- In a suction pool cleaner, water rises through a throat and must strike a turbine as a fast jet. This part narrows the throat, yet must let 15 mm nuts and leaves pass.
- The throat's side walls are 48 mm apart. They belong to two body halves that close on the part from both sides.
- Datum: the point O where the part leaves the rear wall. The front wall is vertical, 23 mm ahead of O.
- The part leans forward and up from O, 55° from vertical. Behind O the wall has room for a root about 10 mm deep.
- Wanted gap to the front wall: about 5 mm at rest, 8 mm at 90 l/min.
- When choked, it sees up to 0.3 bar.
- Chlorinated water and sand; one per cleaner, 20,000 a year.

A rigid lip with a hinge and spring could do this, but sand would get into the hinge. One bending piece of TPU, about 85 Shore A, is nozzle, hinge and spring together, and it resists abrasion. It must be a polyether grade, because polyester TPU breaks down in water. It is injection moulded.

- The blade is 21 mm long and 3 mm thick. At 55° it reaches 21 × sin 55° + 0.9 = 18 mm forward, which leaves the 5 mm gap.
- It is 47 mm wide, so 0.5 mm is free at each side wall and it can bend without rubbing.
- A choked throat loads it with 0.03 × 47 × 21 = 30 N. The 9 mm tail therefore ends in a rib, 2 mm high, that hooks behind the wall. The rib is 48 mm wide, the full throat, so the closed halves trap it without a fastener.
- The tip's corners are rounded to 1.5 mm.

How far it opens under flow has to be tested.

CAD program (build123d, mm):

```python
"""Flap."""

from functools import cache
from build123d import *

WEB_IN = 24  # from the middle of the throat to each side wall
FLAP_LENGTH = 21
FLAP_THICK = 3
FLAP_TAIL = 9
FLAP_RIB = (3, 2)


@cache
def make_flap():
    """It narrows the throat to a jet on the vanes' outer ends, and bends open when leaves choke it.

    Drawn flat: the origin is O, at half the thickness. X runs to the tip, Y across the throat, and Z points downstream.
    """
    from_tail = (Align.MIN, Align.CENTER, Align.MIN)
    with BuildPart() as flap:
        with Locations((-FLAP_TAIL, 0, -FLAP_THICK / 2)):
            Box(FLAP_TAIL + FLAP_LENGTH, 2 * WEB_IN - 1, FLAP_THICK, align=from_tail)
            Box(FLAP_RIB[0], 2 * WEB_IN, FLAP_THICK + FLAP_RIB[1], align=from_tail)
        fillet(flap.edges().filter_by(Axis.Z).group_by(Axis.X)[-1], 1.5)
    return flap.part


result = make_flap()
```
